A haptic arm's forearm is split lengthwise, and this is the half without the elbow bearings. Datum is the elbow axis, with x along the forearm in the split plane. The other half is 29 mm round at the elbow, 21 mm wide at x = 12, 16.8 at 64 and 11.2 at its end, x = 95. It has 2.5 mm holes through 1.8 mm floors at x = 27 and 56. Both halves close on a wrist shaft along x: 8 mm bearings at x = 66.4 to 69.4 and 83.7 to 86.7, an 8 mm sensor at 70.5 to 73.5, whose 1.6 mm thick tab lies in the split plane and reaches 5.2 mm from the shaft's axis (toward -y, with z pointing into this half), and a stop tooth of 4.5 mm radius at 87.1 to 90.4. A ring of 10.2 mm bore goes over the last 2.5 mm. Seven 0.4 mm wires run inside. The hand loads the arm at x = 130 with 7.9 N, or 28 N when someone lifts the device. 1,000 a year.

Two half shells twist easily unless they act as one tube, so the joint matters more than the wall. I mould this half in glass-filled nylon, 1.6 mm thick at the seams, 1.9 mm at the crown and open at the split plane, and bond it along both edges with epoxy.

Two 4.6 mm bosses with 1.75 mm pilots take self-tapping screws through the other half's holes. They clamp the seams while the glue cures and keep peel off them later.

Under a 28 N lift, the closed section at x = 38 bends with 28 x 92 = 2,580 N mm. Taken as an ellipse of 20.6 x 15.8 mm, that makes no more than 9 MPa, whichever way it bends.

Half-round seats of 4.05 mm radius hold the bearings with room for glue, and the tooth has 0.25 mm of clearance. The end is stepped down to 10.1 mm, so the ring slips on and stops the shaft from prising the halves apart.

CAD program (FreeCAD, mm):

```python
"""Forearm cover. Bonded with epoxy along both seams, it closes the forearm to a tube. Its two screws clamp the seams while they cure, and keep peel off them."""

import math
import FreeCAD as App
import Part
from FreeCAD import Vector

THIN_WALL = 1.6
DRAFT = 1
ELBOW_R = 14.5
ELBOW_LEFT = -4.5
WAIST, WAIST_R = 95, 5.6  # the forearm's wrist end: its distance from the elbow axis, and its radius
FOREARM_ROWS = [(-10, -10, 10, 8, 3), (12, -10.5, 10.5, 8, 3), (38, -10.3, 10.3, 7.9, 3), (64, -8.4, 8.4, 7, 2.8),
                (82, -6.6, 6.6, 6.3, 2.3), (WAIST, -WAIST_R, WAIST_R, WAIST_R, 2)]
WRIST_GAP = 0.3
FERRULE_D, FERRULE_BORE, FERRULE_L = 11.3, 10.2, 2.5  # the ring over the forearm's wrist end
TAPPING_PILOT = 1.75
WRIST_BEARING = (4, 8, 3)
FOREARM_SCREWS = (27, 56)
TWIST_PIN = dict(head=(0, 5.2), tooth=(10.1, 13.4), tooth_r=4.5, bearings=(13.8, 31.1), pot=27)
PIN_GRIP = TWIST_PIN["head"][1]
PIN_SEAM = PIN_GRIP + WRIST_GAP
POT_D = 8
POT_T = 3
POT_TAB = 1.6
POT_TAB_R = 5.2
GLUE = 0.04


def lean(length, angle):
    return length * math.tan(math.radians(angle))


def post(d, z0, z1, at=(0, 0), draft=0.0):
    """A round that is d across at z0 and runs up to z1; draft narrows it on the way."""
    foot, high = Vector(at[0], at[1], z0), z1 - z0
    if draft:
        return Part.makeCone(d / 2, d / 2 - lean(high, draft), high, foot)
    return Part.makeCylinder(d / 2, high, foot)


def along_pin(r, x0, x1):
    """A round on the X axis, from x0 back to x1."""
    return Part.makeCylinder(r, x0 - x1, Vector(x0, 0, 0), Vector(-1, 0, 0))


def spline(points, start, end):
    """A cubic spline through points at the parameters 0, 1, 2 and so on, with the derivatives start and end."""
    second, last_but_one = points[0] + start * (1 / 3), points[-1] - end * (1 / 3)
    sums = [p * 6 for p in points[1:-1]]
    sums[0] = sums[0] - second * 1.5
    sums[-1] = sums[-1] - last_but_one * 1.5
    pivots = [3.5] + [4.0] * (len(sums) - 2) + [3.5]
    for k in range(1, len(sums)):
        sums[k] = sums[k] - sums[k - 1] * (1 / pivots[k - 1])
        pivots[k] -= 1 / pivots[k - 1]
    inner = [sums[-1] * (1 / pivots[-1])]
    for k in reversed(range(len(sums) - 1)):
        inner.append((sums[k] - inner[-1]) * (1 / pivots[k]))
    poles = [points[0], second, *reversed(inner), last_but_one, points[-1]]
    knots = [float(k) for k in range(len(points))]
    curve = Part.BSplineCurve()
    curve.buildFromPolesMultsKnots(poles, [4] + [1] * (len(points) - 2) + [4], knots, False, 3)
    return curve.toShape()


def section(x, y0, y1, z1, n, slope):
    """The half above z = 0 of the outline across X at x. n: 2 an ellipse, 3 full, 6 nearly square. It leans in from z = 0 by slope, the draft."""
    y, half = (y0 + y1) / 2, (y1 - y0) / 2
    tilt = min(slope * z1, 0.6 * half)
    fine = []
    for k in range(401):
        t = k * math.pi / 400
        r = abs(math.sin(t)) ** (2 / n) if 0 < k < 400 else 0
        fine.append(Vector(x, y + (half - tilt * r) * math.copysign(abs(math.cos(t)) ** (2 / n), math.cos(t)), z1 * r))
    run = [0]
    for a, b in zip(fine, fine[1:]):
        run.append(run[-1] + (b - a).Length)
    points, i = [fine[0]], 0
    for k in range(1, 12):
        s = run[-1] * k / 12
        while run[i + 1] <= s:
            i += 1
        points.append(fine[i] + (fine[i + 1] - fine[i]) * ((s - run[i]) / (run[i + 1] - run[i])))
    points.append(fine[-1])
    start, end = [Vector(0, -tilt, way * z1).normalize() * (run[-1] / 12) for way in (1, -1)]
    return Part.Wire([spline(points, start, end), Part.makeLine(Vector(x, y0, 0), Vector(x, y1, 0))])


def even(rows, count=20):
    """Rows at even steps, on curves that pass through the given ones and never overshoot them."""
    steps = [math.hypot(b[0] - a[0], max(abs(v - u) for u, v in zip(a[1:4], b[1:4]))) for a, b in zip(rows, rows[1:])]
    rates = [[(v - u) / h for u, v in zip(a, b)] for a, b, h in zip(rows, rows[1:], steps)]
    slopes = [rates[0], *([2 * p * q / (p + q) if p * q > 0 else 0 for p, q in zip(a, b)] for a, b in zip(rates, rates[1:])), rates[-1]]
    out = []
    for i in range(count):
        s, k = i * sum(steps) / (count - 1), 0
        while k < len(steps) - 1 and s > steps[k]:
            s, k = s - steps[k], k + 1
        t, h = s / steps[k], steps[k]
        out.append([(1 + 2 * t) * (1 - t) ** 2 * a + t * (1 - t) ** 2 * h * p + t * t * (3 - 2 * t) * b + t * t * (t - 1) * h * q
                    for a, b, p, q in zip(rows[k], rows[k + 1], slopes[k], slopes[k + 1])])
    return out


def half_body(rows, crown, wall=0.0):
    """The half above z = 0 of a smooth body along X through rows (x, y0, y1, z1, n). With wall: the room in it. crown rounds its first end."""
    rows = [(x, y0 + wall, y1 - wall, z1 - wall, n) for x, y0, y1, z1, n in rows]
    x, y0, y1, z1, n = rows[0]
    rows[:1] = [(x + wall + (crown - wall) * (1 - math.sqrt(1 - f * f)), y0 * f, y1 * f, z1 * (1 - 1.3 * (1 - f) ** 4), n)
                for f in (0.2, 0.3, 0.4, 0.5, 0.6, 0.7, 0.8, 0.87, 0.93, 0.97, 0.99, 1)]
    return Part.makeLoft([section(*r, lean(1, 1.5)) for r in even(rows, 32)], True, False, False, 8)


def flat_based(body):
    """The body with a true plane as its face at z = 0."""
    base = next(f for f in body.Faces if f.BoundBox.ZLength < 0.01)
    rim = [e.Curve.toShape(e.FirstParameter, e.LastParameter) for e in base.Edges]
    flat = Part.Face(Part.Wire(Part.sortEdges(rim)[0]))
    skin = Part.makeCompound([f for f in body.Faces if not f.isSame(base)] + [flat])
    skin.sewShape()
    return Part.Solid(skin.Shells[0])


def forearm_body(reach):
    """One half of the forearm, with its elbow barrel out to reach."""
    barrel = post(2 * ELBOW_R, 0, reach, draft=DRAFT)
    barrel = barrel.makeFillet(1.5, [e for e in barrel.Edges if e.BoundBox.ZMin > reach - 0.01])
    return flat_based(half_body(FOREARM_ROWS, 10)).fuse(barrel).removeSplitter()


def twist_room():
    """The room for the twist joint along its shaft. The bearings are bonded in their seats."""
    seat, lip, middle, wide = WRIST_BEARING[1] / 2 + 0.05, 3.3, TWIST_PIN["tooth_r"] + 0.25, WRIST_BEARING[2]
    (first, second), pot = TWIST_PIN["bearings"], TWIST_PIN["pot"]
    low, high = TWIST_PIN["tooth"][0] - 0.3, TWIST_PIN["tooth"][1] + 0.3
    origin = WAIST + PIN_SEAM
    reach = origin - FOREARM_ROWS[3][0] + 0.5
    steps = [(PIN_GRIP, lip), (low, middle), (high, seat), (first + wide + 0.02, lip), (first + wide + 1.5, middle), (pot - 1.5, lip),
             (pot, POT_D / 2 + GLUE), (pot + POT_T + 0.05, lip), (second - 0.02, seat), (second + wide + 0.1, 4.5), (reach, 0)]
    room = [along_pin(r, origin - t0, origin - t1) for (t0, r), (t1, _) in zip(steps, steps[1:])]
    # it clocks the potentiometer, and takes its wires
    tab = Part.makeBox(reach - pot, POT_TAB_R + 0.3, POT_TAB + GLUE, Vector(origin - reach, -POT_TAB_R - 0.3, -POT_TAB / 2 - GLUE / 2))
    return room[0].multiFuse(room[1:] + [tab]).removeSplitter()


def rebate():
    outer = along_pin((FERRULE_D + 4) / 2, WAIST + 0.2, WAIST - FERRULE_L)
    return outer.cut(along_pin((FERRULE_BORE - 0.1) / 2, WAIST + 0.2, WAIST - FERRULE_L))


def forearm_room(reach):
    return [half_body(FOREARM_ROWS[:4], 10, THIN_WALL).translated(Vector(0, 0, -0.3)),
            post(2 * (ELBOW_R - THIN_WALL - 0.2), -1, reach - THIN_WALL, draft=DRAFT)]


cover = forearm_body(-ELBOW_LEFT)
for room in [*forearm_room(-ELBOW_LEFT), twist_room(), rebate()]:
    cover = cover.cut(room)
for x in FOREARM_SCREWS:
    cover = cover.fuse(post(4.6, 0, 6.4, (x, 0), -DRAFT))
    cover = cover.cut(post(TAPPING_PILOT, 0, 5.6, (x, 0)))

result = cover.removeSplitter()
Part.show(result)
```
